This housing joins a robot's lower arm, push rod and forearm. Datum: the elbow axis; x rearward, y across, z up.

- Elbow pin, 25 mm, in a fork with a 76 mm gap. The fork's ends fill a 50 mm radius round the pin.
- Rod pin, 17 mm, at x = 209.7, z = −11. Its 41 mm seat is at y = 27, its washer at y = 54. The rod pushes at y = −4 with up to 11.3 kN.
- Forearm axis at z = 110. A hollow reducer, body 74 mm, and a tube, 132 mm, bolt to a face at x = −78.
- A 60 mm square motor lies inside at y = 43, parallel to that axis, on a bracket whose foot is at z = 66.
- An 11 mm cable bundle enters from below through the fork's gap. An 8 mm bundle leaves forward through the reducer's bore. Each is clipped to a post inside.
- A hood closes the top on a plane that falls 24° rearward from z = 186.

Keep it light. 400 a year.

The housing must be hollow, stiff and light, with bosses on all sides, so I sand cast it in A356-T6 round a core. Its walls are 7 mm; the front wall is 12, for reducer and tube. The body is 170 mm wide, and its belly passes 3 mm above the fork's ends.

A 72 mm lug fits the fork's gap with 2 mm to each side. A 24 mm slot through it lets the cable bundle in.

The rod pushes beside its ear, so the ear is bent and twisted. I make it 27 mm thick, blend it into a thickened floor and add two 9 mm ribs, which lead the moment to the side walls. The lug's rear flank runs into that floor with a 40 mm radius. I estimate 85 MPa in the ear and 105 at the lug's root, against a yield of about 165; both need a strain test.

The sloping top opening, 140 mm wide, admits the motor on its bracket, which stands on a cast shelf.

The model, in CadQuery:

```python
"""Elbow housing."""

import math
import cadquery as cq

UP, DOWN, FAR, NEAR, REAR, FRONT = (0, 0, 1), (0, 0, -1), (0, 1, 0), (0, -1, 0), (1, 0, 0), (-1, 0, 0)
PITCH = {3: 0.5, 4: 0.7, 5: 0.8, 6: 1, 8: 1.25, 10: 1.5, 12: 1.75, 16: 2}
CLEARANCE = {3: 3.4, 4: 4.5, 5: 5.5, 6: 6.6, 8: 9, 10: 11, 12: 13.5, 16: 18}
DRAFT = 1.2  # degrees, on all sand castings
SLOPE = math.tan(math.radians(DRAFT))
STOCK = 3  # on cast faces that are machined
LEAD_IN = 0.6  # chamfer at the mouth of every seat


class Holes:
    """Like holes: their mouths, the way out of the metal, and how they are cut (drill, tap, ream or bore)."""

    def __init__(self, at, out, d, depth, kind="drill", seat=(), through=False):
        self.at, self.out, self.d, self.depth, self.kind = at, out, d, depth, kind
        self.seat = seat  # counterbore or spot face over the mouth: diameter, height
        self.through = through


class Pad:
    """A machined face: its middle, the way it looks, and its extent along x, y and z."""

    def __init__(self, at, out, size):
        self.at, self.out, self.size = at, out, size


class Slot:
    """A milled slot: the middles of its round ends on its floor, the way out of the metal, its width and its depth."""

    def __init__(self, start, end, out, width, depth):
        self.start, self.end, self.out, self.width, self.depth = start, end, out, width, depth


def facing(at, out):
    """A plane through a point that looks along out."""
    return cq.Plane(origin=at, xDir=FAR if abs(out[0]) > 0.1 else REAR, normal=out)


def ring(at, out, pcd, count, start=0):
    """The points of a bolt circle."""
    turns = [math.radians(start + 360 * i / count) for i in range(count)]
    return [facing(at, out).toWorldCoords((pcd / 2 * math.cos(turn), pcd / 2 * math.sin(turn), 0)).toTuple() for turn in turns]


def belt_centres(length, teeth_a, teeth_b):
    """Centre distance of two pulleys in a belt of that pitch length."""
    free, step = length - BELT_PITCH * (teeth_a + teeth_b) / 2, BELT_PITCH * (teeth_a - teeth_b) / math.pi
    return (free + math.sqrt(free ** 2 - 2 * step ** 2)) / 4


CRANK_LENGTH, CRANK_DIP = 210, 3  # from the elbow axis to the rod pin, and how far that line dips to the rear, in degrees
ROLL_Z = 110
TAIL_X, TAIL_Z = CRANK_LENGTH * math.cos(math.radians(CRANK_DIP)), -CRANK_LENGTH * math.sin(math.radians(CRANK_DIP))
ARM_BUNDLE_D, WRIST_BUNDLE_D = 11, 8  # bores of the harness clips
CLIP_REACH = {ARM_BUNDLE_D: 14, WRIST_BUNDLE_D: 13}  # from the bundle to the clip's screw
CLIP_WALL = 2.3
LEVER_Y = 21
LEVER_END_R = 29
ELBOW_BEARING, ROD_BEARING = (25, 47, 15, 11.5, 15), (17, 40, 13.25, 11, 12)  # 32005 and 30203: bore, outside, width over all, of the cup, of the cone
PIVOT_SEAT_D, PIVOT_SEAT_Y, PIVOT_BOSS_R, PIVOT_BOSS_Y = 41, 27, 22, 54  # round the rod pin: the seat of the rod spacer's flange, and the boss under the nut
LUG_SIDE = 36
BELT_PITCH = 3
ROLL_BELT = (201, 44, 32)
ROLL_MOTOR_Y = belt_centres(*ROLL_BELT)
CASING_FRONT, CASING_FRONT_WALL, CASING_WALL, CASING_RIM = -78, 12, 7, 12
CASING_ROWS = [(CASING_FRONT - STOCK - 1, 68, 42, 179, 33, 33, 33), (-32, 85, 53, 184, 9, 9, 22), (45, 85, 53, 186, 9, 9, 22), (125, 85, 15, 186, 30, 40, 22),
               (160, 85, 15, 186, 30, 40, 22), (176, 85, 24, 186, 23, 31, 22), (250, 85, 24, 186, 23, 31, 22), (266, 79, 24, 186, 23, 31, 22), (275, 64, 28, 186, 20, 27, 22)]
HOOD_SLANT = math.radians(24)
HOOD_PLANE = cq.Plane(origin=(0, 0, 186), xDir=(math.cos(HOOD_SLANT), 0, -math.sin(HOOD_SLANT)), normal=(math.sin(HOOD_SLANT), 0, math.cos(HOOD_SLANT)))
HOOD_OUT = HOOD_PLANE.zDir.toTuple()
HOOD_OPENING = (42, 274, 70)  # from, to and half width in the slanted face
HOOD_SCREWS = [(u, s * 36) for u in (28, 284) for s in (1, -1)]
LUG_R, LUG_HUB_R, LUG_SLOT = 42, 22, 12
LUG_FOOT, LUG_BLEND, LUG_RUN_OUT = [(58.5, 47), (-58, 58)], 40, (115, 20)  # the rear flank takes the rod's thrust, and runs into the sloping floor with a radius
EAR_FOOT, EAR_SIDES, EAR_BLEND, EAR_END_BLEND = (TAIL_X + 42, TAIL_X - 56), (LEVER_Y + 1, 49), 5, 14
EAR_FLOOR = [(30, 10), (280, 10), (280, 37), (172, 37), (126, 30, 30), (64, 62, 20), (45, 62), (30, 58)]
EAR_RIBS, EAR_RIB_T, EAR_RIB_Z = (172, 232), 9, (41, 58)  # their tops rise from the near side, where the harness passes, to the far one
SHELF_Z, SHELF_T, SHELF_WEB = 66, 13, 8  # the roll motor's shelf
SHELF_SCREWS = [(x, s * 15) for x in (98, 136) for s in (1, -1)]
CASING_CLIPS = [(150, -30, 40), (120, -8, ROLL_Z - WRIST_BUNDLE_D / 2 - CLIP_WALL)]  # the bundle's x and y, and the level of each clip's post
POST_R, POST_FEED = 9, (108, 126)  # the posts' feet; between these x the thicker floor reaches across to the taller post, and feeds it
HOLLOW_PCD = 84
HOLLOW_BOLTS = 12
HOLLOW_BODY_D = 74
TUBE_PCD = 112
TUBE_SCREW_TURNS = (45, 135, 205, 335)  # all four lie in line with the opening under the hood
CASING_PADS = [Pad((CASING_FRONT, 0, ROLL_Z), FRONT, (0, 144, 144)), *[Pad((0, s * LUG_SIDE, 0), (0, s, 0), (50, 0, 50)) for s in (-1, 1)]]
CASING_BORE = Holes([(CASING_FRONT, 0, ROLL_Z)], FRONT, HOLLOW_BODY_D, CASING_FRONT_WALL + 2, "bore", through=True)
CASING_UNIT_TAPS = Holes(ring(CASING_BORE.at[0], FRONT, HOLLOW_PCD, HOLLOW_BOLTS), FRONT, 3, 9, "tap")
CASING_TUBE_BOLTS = Holes([ring(CASING_BORE.at[0], REAR, TUBE_PCD, 1, turn)[0] for turn in TUBE_SCREW_TURNS], FRONT, CLEARANCE[8], CASING_FRONT_WALL + 2, through=True)
BACK_FACE_D, CASING_BACK_FACES = 70, [ring((CASING_FRONT + CASING_FRONT_WALL, 0, ROLL_Z), REAR, 58, 1, turn)[0] for turn in TUBE_SCREW_TURNS]  # the seats of those four screws, inside
CASING_PIN_BORE = Holes([(0, -LUG_SIDE, 0)], NEAR, ELBOW_BEARING[0], 2 * LUG_SIDE, "ream", through=True)
CASING_TAIL_BORE = Holes([(TAIL_X, PIVOT_BOSS_Y, TAIL_Z)], FAR, ROD_BEARING[0], PIVOT_BOSS_Y - PIVOT_SEAT_Y, "ream", seat=(2 * PIVOT_BOSS_R + 2, 5), through=True)
CASING_TAIL_SEAT = Holes([(TAIL_X, PIVOT_SEAT_Y, TAIL_Z)], NEAR, PIVOT_SEAT_D, 0, seat=(PIVOT_SEAT_D, PIVOT_SEAT_Y - LEVER_Y))
CASING_SHELF = Pad((117, 42, SHELF_Z), UP, (66, 54, 0))
CASING_SHELF_TAPS = Holes([(x, ROLL_MOTOR_Y + y, SHELF_Z) for x, y in SHELF_SCREWS], UP, 6, SHELF_T, "tap", through=True)
CASING_DRAINS = Holes([(x, -4, CASING_ROWS[3][2]) for x in (131, 154)], DOWN, 6, CASING_WALL, "tap", through=True)  # the two screws under the belly close these
CASING_CLIP_TAPS = [Holes([(x, y - CLIP_REACH[d], z)], UP, 5, 10, "tap", seat=(24, 5)) for (x, y, z), d in zip(CASING_CLIPS, (ARM_BUNDLE_D, WRIST_BUNDLE_D))]
CASING_HOOD_TAPS = Holes([HOOD_PLANE.toWorldCoords((u, v, 0)).toTuple() for u, v in HOOD_SCREWS], HOOD_OUT, 5, 11, "tap")
CASING_HOLES = [CASING_BORE, CASING_UNIT_TAPS, CASING_TUBE_BOLTS, CASING_PIN_BORE, CASING_TAIL_BORE, CASING_TAIL_SEAT, CASING_SHELF_TAPS, *CASING_CLIP_TAPS, CASING_HOOD_TAPS, CASING_DRAINS]


def rounded(face, points):
    """A face with a radius at the corners that name one."""
    for x, y, radius in (p for p in points if len(p) == 3):
        corner = min(face.Vertices(), key=lambda v: (v.Center() - cq.Vector(x, y, 0)).Length)
        face = face.fillet2D(radius, [corner])
    return face


def outline(points):
    """A polygon with a radius at the corners that name one."""
    wire = cq.Wire.makePolygon([cq.Vector(p[0], p[1], 0) for p in points], close=True)
    return rounded(cq.Face.makeFromWires(wire), points)


def oblong(x0, x1, y0, y1, radius):
    return outline([(x0, y0, radius), (x1, y0, radius), (x1, y1, radius), (x0, y1, radius)])


def disc(radius, x=0, y=0):
    return cq.Face.makeFromWires(cq.Wire.makeCircle(radius, cq.Vector(x, y, 0), cq.Vector(0, 0, 1)))


def lobe(foot, centre, radius):
    """From the two ends of a foot, taken anticlockwise, along tangents round a circle."""
    centre, corners = cq.Vector(centre[0], centre[1], 0), [cq.Vector(p[0], p[1], 0) for p in foot]
    ends, touch = (corners[0], corners[-1]), []
    for p, way in zip(ends, (-1, 1)):
        arm = p - centre
        turn = math.atan2(arm.y, arm.x) + way * math.acos(radius / arm.Length)
        touch.append(centre + cq.Vector(math.cos(turn), math.sin(turn), 0) * radius)
    crown = centre + (centre - (ends[0] + ends[1]) * 0.5).normalized() * radius
    flanks = cq.Wire.makePolygon([touch[0], *corners, touch[1]])
    arc = cq.Edge.makeThreePointArc(touch[1], crown, touch[0])
    return rounded(cq.Face.makeFromWires(cq.Wire.assembleEdges([*flanks.Edges(), arc])), foot)


def mound(face, z0, z1, edge=0, draft=DRAFT):
    """A face drawn with draft from z0 to z1, its far edge rounded."""
    block = cq.Workplane(obj=cq.Solid.extrudeLinear(face, cq.Vector(0, 0, abs(z1 - z0)), draft))
    if edge:
        block = block.edges(">Z").fillet(edge)
    if z1 < z0:
        block = block.mirror("XY")
    return block.translate((0, 0, z0))


def slab(face, y0, y1, edge=0, draft=DRAFT):
    """The same for a side view (x, z), drawn from y0 to y1."""
    return mound(face, -y0, -y1, edge, draft).rotate((0, 0, 0), (1, 0, 0), 90)


def parted(face, near, far, edge=0):
    """A side view drawn to both sides of the parting at y = 0."""
    return slab(face, 0, -near, edge).union(slab(face, 0, far, edge))


def cut_off(body, plane):
    """Takes away all that lies beyond a plane."""
    return body.cut(cq.Workplane(plane).box(1000, 1000, 1000, centered=(True, True, False)))


def gable(body, plane):
    """Cuts a body off at a plane, with draft to both sides of y = 0."""
    for side in (1, -1):
        body = cut_off(body, cq.Plane(origin=plane.origin, normal=plane.zDir + cq.Vector(0, side * SLOPE, 0)))
    return body


def turned(profile):
    """A turned profile, revolved about z."""
    return cq.Workplane("XZ").polyline([(d / 2, z) for d, z in profile]).close().revolve(360, (0, 0), (0, 1))


def face_off(body, *pads):
    """Takes the stock off these faces of a body."""
    for pad in pads:
        middle = tuple(a + o * STOCK for a, o in zip(pad.at, pad.out))
        body = body.cut(cq.Workplane("XY", origin=middle).box(*[size or 2 * STOCK for size in pad.size]))
    return body


def drill(body, *patterns):
    """Cuts these holes into a body; a blind thread has its core hole three pitches deeper."""
    for holes in patterns:
        end, pitch = -holes.depth - 0.5 * holes.through, PITCH.get(holes.d)
        side = [(holes.seat[0], holes.seat[1]), (holes.seat[0], 0)] if holes.seat else []
        if holes.depth:
            side += [(holes.d + 2 * LEAD_IN, 0), (holes.d, -LEAD_IN)] if holes.kind in ("bore", "ream") else [(holes.d, 0)]
            side += [(holes.d, end)]
        if holes.kind == "tap" and not holes.through:
            side += [(holes.d - pitch, end), (holes.d - pitch, end - 3 * pitch)]
        cutter = turned([(0, side[0][1]), *side, (0, side[-1][1])]).val()
        body = body.cut(cq.Compound.makeCompound([cutter.moved(facing(at, holes.out).location) for at in holes.at]))
    return body


def mill_slots(body, *slots):
    """Cuts these slots into a body."""
    for slot in slots:
        start, end = cq.Vector(*slot.start), cq.Vector(*slot.end)
        floor = cq.Plane(origin=(start + end) * 0.5, xDir=end - start, normal=slot.out)
        body = body.cut(cq.Workplane(floor).slot2D((end - start).Length + slot.width, slot.width).extrude(slot.depth))
    return body


def section(points, x):
    """The wire of an outline (y, z) at x."""
    return outline(points).outerWire().moved(facing((x, 0, 0), REAR).location)


def casing_loft(rows, wall=0):
    """The elbow housing's faceted body, or the room inside a wall."""
    sections = []
    for x, half, bottom, top, low_w, low_h, high in rows:
        half, bottom, top, low_w, low_h, high = half - wall, bottom + wall, top - wall, low_w - wall / 2, low_h - wall / 2, high - wall / 2
        side = [(half - low_w, bottom + (half - low_w) * SLOPE, 6), (half, bottom + low_h + 2, 6), (half, top - high, 8), (half - high, top - (half - high) * SLOPE, 8)]
        sections.append(section([(0, bottom), *side, (0, top), *[(-y, z, r) for y, z, r in side[::-1]]], x))
    return cq.Workplane(obj=cq.Solid.makeLoft(sections, True))


def tail_ear():
    """The rod's ear, with a radius into the floor on all four sides."""
    (near, far), wide = EAR_SIDES, EAR_BLEND + 1
    floor = [(x, bottom + near * SLOPE + 0.1) for x, _, bottom, *_ in CASING_ROWS[3:-1]]
    foot = [(EAR_FOOT[0], floor[-1][1], EAR_END_BLEND), floor[-1], (floor[-1][0], 30), (floor[0][0], 30), floor[0], (EAR_FOOT[1], floor[0][1], EAR_END_BLEND)]
    side = lobe(foot, (TAIL_X, TAIL_Z), LEVER_END_R)
    rise = (far - near + wide) * SLOPE
    sections = [section([(near - wide, z + 3), (near - wide, z), (near, z, EAR_BLEND), (near, -50), (far, -50), (far, z + rise, EAR_BLEND), (far + wide, z + rise), (far + wide, z + 3)], x)
                for x, z in floor]
    return cq.Workplane(obj=cq.Solid.makeLoft(sections, True)).intersect(slab(side, near - wide - 1, far + wide + 1))


def elbow_lug():
    """The elbow pin's lug, with a radius into the floor behind it."""
    rear, front = LUG_FOOT
    side = lobe([(*rear, LUG_BLEND), LUG_RUN_OUT, (LUG_RUN_OUT[0], front[1]), front], (0, 0), LUG_R)
    return parted(side, LUG_SIDE - 1, LUG_SIDE - 1, 4)


def elbow_housing_body():
    body = casing_loft(CASING_ROWS)
    for end in (facing(HOOD_PLANE.toWorldCoords((0, 0, STOCK + 0.9)), HOOD_OUT), facing((CASING_FRONT - STOCK - 0.9, 0, 0), FRONT), facing((CASING_ROWS[-1][0] - 0.1, 0, 0), REAR)):
        body = gable(body, end)
    return (
        body.union(elbow_lug())
        .union(parted(disc(LUG_HUB_R + 1), LUG_SIDE + STOCK, LUG_SIDE + STOCK))
        .union(tail_ear())
        .union(slab(disc(PIVOT_BOSS_R, TAIL_X, TAIL_Z), PIVOT_SEAT_Y, PIVOT_BOSS_Y + STOCK))
    )


def elbow_housing_cores():
    """The room, with its opening under the hood, the front bore and the harness's slot through the lug."""
    first, second, *middle, last = CASING_ROWS
    share = (CASING_FRONT + CASING_FRONT_WALL + 2 - first[0]) / (second[0] - first[0])
    start, end, half = HOOD_OPENING
    room = casing_loft([tuple(a + (b - a) * share for a, b in zip(first, second)), second, *middle[:-1], (last[0] - CASING_WALL, last[1] + 4, *last[2:])], CASING_WALL)
    room = cut_off(room, facing(HOOD_PLANE.toWorldCoords((0, 0, -CASING_RIM)), HOOD_OUT))
    room = room.cut(slab(outline(EAR_FLOOR), 3, 90, draft=0))
    post_y = CASING_CLIP_TAPS[1].at[0][1]
    room = room.cut(slab(outline(EAR_FLOOR), 3, post_y, draft=0).intersect(slab(oblong(*POST_FEED, 0, SHELF_Z, 3), 3, post_y, draft=0)))

    rib_side = outline([(-90, 10), (90, 10), (90, EAR_RIB_Z[1]), (20, EAR_RIB_Z[1], 20), (-15, EAR_RIB_Z[0], 20), (-90, EAR_RIB_Z[0])])
    rib = mound(rib_side, -EAR_RIB_T / 2, EAR_RIB_T / 2, draft=0).faces("|Z").edges().fillet(3).val()
    for x in EAR_RIBS:
        room = room.cut(cq.Workplane(obj=rib.moved(facing((x, 0, 0), REAR).location)))

    opening = mound(oblong(start, end, -half, half, 30), -CASING_RIM - 4, 10, draft=0).val()
    room = room.union(cq.Workplane(obj=opening.moved(HOOD_PLANE.location)))
    room = room.union(cq.Workplane("YZ", origin=(CASING_FRONT - 10, 0, ROLL_Z)).circle(HOLLOW_BODY_D / 2 - STOCK).extrude(40))
    lug_slot = slab(outline([(-70, -55, 5), (112, -55, 5), (112, 70, 5), (8, 70, 5), (8, 14), (-70, 14, 5)]), -LUG_SLOT, LUG_SLOT, draft=0)
    room = room.union(lug_slot.cut(slab(disc(LUG_HUB_R), -LUG_SLOT, LUG_SLOT, draft=0)))

    (x, y, z), (length, width, _) = CASING_SHELF.at, CASING_SHELF.size
    room = (
        room.cut(mound(oblong(x - length / 2, x + length / 2, y - width / 2 - 1, 90, 3), z - SHELF_T, z - 1))
        .cut(mound(oblong(x - length / 2 + 3, x + length / 2 - 3, y - width / 2 + 3, y + width / 2 - 3, 8), z - 2, z + STOCK))
        .cut(mound(oblong(x - length / 2 + 1, x + length / 2 - 1, y - width / 2 - 1, y - width / 2 + SHELF_WEB, 3), 10, z - 2))
    )
    for tap in CASING_CLIP_TAPS:
        room = room.cut(mound(disc(POST_R, *tap.at[0][:2]), 10, tap.at[0][2] + STOCK))
    return room


housing = elbow_housing_body().cut(elbow_housing_cores())
housing = cut_off(housing, HOOD_PLANE)
housing = face_off(housing, *CASING_PADS, CASING_SHELF)
housing = mill_slots(housing, *[Slot((at[0], 0, ROLL_Z), at, REAR, BACK_FACE_D, 4) for at in CASING_BACK_FACES])
housing = drill(housing, *CASING_HOLES)

result = housing
```
